A small servo motor is bolted to its machine by this bracket, which also carries the front bearing, loaded with 95 N across the shaft, and passes the motor's 54 N of thrust and 0.95 N m of torque to the machine. On the machine's side it needs a 40 mm square face, a pilot 30 h7 and 2.5 mm high, and passage for M4 screws at ±(16.26, -16.26); behind that face, the frame's 36 mm bore begins at 5 mm and must be sealed against immersion (all but the shaft's opening, which the machine seals), the windings begin at 8.7 mm, M3 tie screws arrive at ±(16.26, 16.26) and end 0.5 mm short of the face, and a 2 mm dowel stands at (-12, -17). The bearing, 19 mm across, lies from 6.5 to 1.5 mm behind the face and must slide against a spring that needs 1 mm in front of it, while a 10 mm shaft turns through the pilot; 20,000 are needed yearly.

A380 die casting gives the plate, hub and spigot in one piece, and turning finishes the surfaces that must run true. The bearing pocket is 19.01 mm, so the outer ring can slide, and it is deep enough for the spring. The opening is 10.6 mm, leaving 0.3 mm round the shaft.

A spigot 35.98 mm across and 3.2 long centres the bracket in the frame. Its groove holds a 1 mm O-ring cord in 0.8 mm of depth, a 20 % squeeze. Between hub and spigot a cored ring saves metal and leaves 5 mm of it under the pilot's top. Its sides lean 5° for release.

The tie screws thread straight into the 5 mm plate with 4.5 mm of engagement, so no nuts stand on the mounting face. A shallow relief round the pilot's root lets the machine's bore edge seat flat.

The part in CadQuery (millimetres):

```python
"""Front bracket. Die casting with a turned face and pilot. Origin: the face that bears on the frame."""

import math
import cadquery as cq


def polar(r, angle):
    return r * math.cos(math.radians(angle)), r * math.sin(math.radians(angle))


def lean(height, angle):
    return height * math.tan(math.radians(angle))


SIZE = 40
COVER_H, BAND_H, FRAME_H, FLANGE_H = 29, 4.5, 57, 5
Z_FRAME = COVER_H + BAND_H
Z_FLANGE = Z_FRAME + FRAME_H
PILOT_D, PILOT_H = 30, 2.5  # 40 mm servo flange: pilot 30 h7
PCD, MOUNT_D = 46, 4.5  # 40 mm servo flange: two M4 screws on a 46 circle
CORNER = polar(PCD / 2, 45)[0]
MOUNTS = [(CORNER, -CORNER), (-CORNER, CORNER)]
TIES = [(-CORNER, -CORNER), (CORNER, CORNER)]
FLANGE_CORNER, FLANGE_EDGE, CAST_DRAFT = 1, 0.5, 1.5
ROOT_W, ROOT_DEPTH = 1, 0.2  # relief round the pilot's root
OPENING_D = 10.6
CHAMFER = 0.3
M3 = 3
M3_CLEAR = 3.4
DOWEL_D = 2
DOWEL_IN_BRACKET = 2.5
DOWEL_AT = (-12, -17)
STATOR_D = 36
FRONT_OD = 19
FRONT_W = 5
BEARING_SLIDE = 0.01
Z_FRONT_BEARING = 89
WAVE_ROOM = 1
SPIGOT_L, SPIGOT_PLAY, SPIGOT_WALL = 3.2, 0.02, 1.9
GROOVE_DEPTH = 0.8
GROOVE_W = 1.4
GROOVE_AT = 1
FRONT_HUB_D, FRONT_HUB_L, FRONT_WEB, CORE_DRAFT, CAST_R = 23.5, 2, 2.5, 5, 0.8


def turned(points):
    """A half section (r, z), revolved about Z."""
    return cq.Workplane("XZ").polyline(points).close().revolve(360, (0, 0, 0), (0, 1, 0))


def spigot_flank(d, root, way):
    """The outside of a bracket's spigot with its O-ring groove, from root to tip."""
    r, bottom = (d - SPIGOT_PLAY) / 2, d / 2 - GROOVE_DEPTH
    steps = [(r, 0), (r, GROOVE_AT), (bottom, GROOVE_AT), (bottom, GROOVE_AT + GROOVE_W), (r, GROOVE_AT + GROOVE_W), (r, SPIGOT_L - CHAMFER), (r - CHAMFER, SPIGOT_L)]
    return [(x, root + way * z) for x, z in steps]


def flange_plate():
    outline = cq.Sketch().rect(SIZE, SIZE).vertices().chamfer(FLANGE_CORNER).reset()
    return (
        cq.Workplane("XY")
        .placeSketch(outline)
        .extrude(FLANGE_H - FLANGE_EDGE, taper=CAST_DRAFT)
        .faces(">Z")
        .extrude(FLANGE_EDGE, taper=45)
    )


def front_recess():
    """The cored ring between the front bracket's hub and spigot, which clears the end turns."""
    inner, outer, floor = FRONT_HUB_D / 2, STATOR_D / 2 - SPIGOT_WALL, FLANGE_H - FRONT_WEB
    slant = lean(floor + FRONT_HUB_L, CORE_DRAFT)
    corners = [(inner + slant, floor), (outer - slant, floor)]
    mouth = [(outer + lean(SPIGOT_L, CORE_DRAFT), -FRONT_HUB_L - SPIGOT_L), (inner - lean(SPIGOT_L, CORE_DRAFT), -FRONT_HUB_L - SPIGOT_L)]
    return turned(corners + mouth).faces(">Z").edges().fillet(CAST_R)


PILOT_TOP = FLANGE_H + PILOT_H
POCKET_TOP = Z_FRONT_BEARING + FRONT_W + WAVE_ROOM - Z_FLANGE
PILOT_FLANK = [(PILOT_D / 2 - CHAMFER, PILOT_TOP), (PILOT_D / 2, PILOT_TOP - CHAMFER), (PILOT_D / 2, FLANGE_H - ROOT_DEPTH), (PILOT_D / 2 + ROOT_W / 2, FLANGE_H - ROOT_DEPTH), (PILOT_D / 2 + ROOT_W, FLANGE_H)]
FRONT_POCKET = [((FRONT_OD + BEARING_SLIDE) / 2 + CHAMFER, -FRONT_HUB_L), ((FRONT_OD + BEARING_SLIDE) / 2, CHAMFER - FRONT_HUB_L), ((FRONT_OD + BEARING_SLIDE) / 2, POCKET_TOP),
                (OPENING_D / 2, POCKET_TOP), (OPENING_D / 2, PILOT_TOP - CHAMFER), (OPENING_D / 2 + CHAMFER, PILOT_TOP)]

mid = (FRONT_HUB_D + STATOR_D) / 4
body = (
    flange_plate()
    .union(turned([(0, PILOT_TOP), *PILOT_FLANK[:3], (0, FLANGE_H - ROOT_DEPTH)]))
    .cut(turned([*PILOT_FLANK[2:], (PILOT_D / 2, FLANGE_H)]))
    .union(turned([(0, 0), *spigot_flank(STATOR_D, 0, -1), (mid, -SPIGOT_L), (mid, -FRONT_HUB_L), (0, -FRONT_HUB_L)]))
    .cut(front_recess())
    .cut(turned([(0, -FRONT_HUB_L), *FRONT_POCKET, (0, PILOT_TOP)]))
)

result = (
    body.copyWorkplane(cq.Workplane("XY", origin=(0, 0, FLANGE_H)))
    .pushPoints(MOUNTS)
    .cskHole(MOUNT_D, MOUNT_D + 0.2, 90, FLANGE_H)
    .pushPoints(TIES)
    .cskHole(M3, M3_CLEAR, 90, FLANGE_H)
    .copyWorkplane(cq.Workplane("XY"))
    .pushPoints([DOWEL_AT])
    .circle(DOWEL_D / 2)
    .cutBlind(DOWEL_IN_BRACKET)
)
```
